The top of a black plastic transformer case must show its ratings, and has two resin-filled openings that should not be seen. One part is to do both jobs. Sizes in mm from the centre of the top: x along its 114 width, y along its 56 depth.

- The openings are centred at (±26, 0), 16 wide and 12 across. Trimmed moulding stubs beside the one at x −26 reach y ±8.
- A seam runs along y = 0, and the surface falls away from it by 1° on both sides. The ends of the top are rounded to R6.
- Terminal washers, 11.1 in diameter, sit at (43.5, ±14). Keep clear of them.
- A serial plate takes up x −6.5 to 16.5 from y 14 outwards.
- Print must last in a dusty, sometimes damp indoor panel.
- 10,000 a year.

The part has to bend over a seam and keep its print, so it is self-adhesive polyester film, 0.1 mm thick. That is thin enough to follow the 1° slopes.

The size comes from what lies round it. A height of 22.5 mm reaches 11.25 mm to each side of the seam. It covers the openings and the stubs with over 3 mm to spare and stays about 3 mm from the serial plate.

The length is 88 mm, placed 8 mm off centre, away from the terminals. The right end lies at x 36, which is 2 mm past the opening and 2 mm short of the washers. The left end lies at x −52 and runs 1 mm onto the rounded corner, a drop of less than 0.1 mm that the film follows.

A plain rectangle is cut on a steel-rule die.

The model, in CadQuery:

```python
"""Rating label, drawn flat. The origin is the middle of its underside, which lies at x -8, y 0 on the case's top."""

import cadquery as cq

FILM = 0.1
LABEL = (88, 22.5)

result = cq.Workplane("XY").box(*LABEL, FILM, centered=(True, True, False))
```
